Inside a robot's welding torch, a live tube passes up to 300 A, gas and the wire's 4 mm liner from the hose to the changeable neck. One goes into each torch, 1,000 a year. It is glued into an insulating bush. From the bush's rear end the bore is 18 mm for 61 mm, then 21 mm for 14.5 mm. Behind the bush lies a 2 mm insulating washer, held by an 18 mm circlip on the tube. The hose's fitting screws in from the rear with M12 x 1. The neck's spigot, 11.97 mm thick and 13 mm long with an O-ring, enters from the front, and a hand nut draws its collar onto the tube's face, 75 mm from the bush's rear end. A 2.5 x 8 mm pin, 8.25 mm off the axis, must set the neck's angle.

The tube has to conduct, seal and locate, and all of that is round but for one pin. It is turned from free-cutting brass C360, which conducts well enough at this thickness and takes clean threads.

Outside it is 17.94 mm, then 20.94 mm for the last 14 mm. That leaves 0.03 mm of glue all round, and the step stops it in the bush. The circlip's groove sits behind the washer and locks the tube the other way.

The bore is 10 mm, with room for gas round the 4 mm liner. At the front it opens to 12 mm for 14 mm, 1 mm more than the spigot needs, so that the collar seats on the face and carries the current there.

The thread at the rear is 14 mm deep. The least metal lies where it passes under the groove: 114 mm², or 2.6 A/mm² at 300 A. The pin's hole is reamed 4.5 mm deep. Half of the pin goes in, and the other 4 mm hold the neck's angle.

The model, in FreeCAD:

```python
"""Torch inner tube. Its axis is z, which runs forward to the neck; the bush's rear end is at z = 14, and the tube's own at z = 8."""

import math
import FreeCAD as App
import Part
from FreeCAD import Vector

SLIP = 0.03  # a pilot under its bore
LEAD_IN = 0.5
CIRCLIPS = {18: (17, 1.2, 1.3, 3.9, 2.4, 2, 3.6)}
TORCH_REAR = -6
TORCH_BODY = (42, 77)
INDEX_PIN, INDEX_RADIUS = (2.5, 8), 8.25  # clocks the neck


def spin(points):
    """Revolves corners (radius, height) about z."""
    corners = [Vector(r, 0, z) for r, z in points]
    face = Part.Face(Part.makePolygon(corners + corners[:1]))
    turned = face.revolve(Vector(0, 0, 0), Vector(0, 0, 1), 360)
    return Part.makeSolid(turned.Shells[0])


def cutter_room(r, deep, core, drill_depth):
    """What the tools of a hole sweep, from the origin down."""
    tip = drill_depth + core * math.tan(math.radians(20))
    return spin([(0, 0), (r, 0), (r, -deep), (core, -deep), (core, -drill_depth), (0, -tip)])


TORCH_FRONT = TORCH_REAR + TORCH_BODY[1]
TORCH_MOUTH = TORCH_FRONT + 18
INDEX_AT = Vector(0, INDEX_RADIUS, TORCH_MOUTH)

rear = 8
shoulder = TORCH_FRONT + 4
bore_step = TORCH_MOUTH - 14
shank = 18 / 2 - SLIP
head = 21 / 2 - SLIP
root, _, slot = CIRCLIPS[18][:3]

tube = spin([
    # outside, with the circlip's groove
    (shank - LEAD_IN, rear),
    (shank, rear + LEAD_IN),
    (shank, 12 - slot),
    (root / 2, 12 - slot),
    (root / 2, 12),
    (shank, 12),
    (shank, shoulder),
    (head - LEAD_IN, shoulder),
    (head, shoulder + LEAD_IN),
    (head, TORCH_MOUTH - LEAD_IN),
    (head - LEAD_IN, TORCH_MOUTH),
    # bore
    (6 + LEAD_IN, TORCH_MOUTH),
    (6, TORCH_MOUTH - LEAD_IN),
    (6, bore_step),
    (5 + LEAD_IN, bore_step),
    (5, bore_step - LEAD_IN),
    (5, rear),
])

# M12 x 1 for the hose pack's fitting
pitch = 1
thread = cutter_room(12 / 2, 14, 12 / 2 - pitch / 2, 14 + 2.5 * pitch)
thread = thread.rotated(Vector(0, 0, 0), Vector(1, 0, 0), 180).translated(Vector(0, 0, rear))

# Reamed for half of the dowel's length
ream_depth = INDEX_PIN[1] / 2 + 0.5
index_hole = cutter_room(INDEX_PIN[0] / 2, ream_depth, INDEX_PIN[0] / 2 - 0.1, ream_depth + 1)
index_hole = index_hole.translated(INDEX_AT)

result = tube.cut(thread).cut(index_hole)
Part.show(result)
```
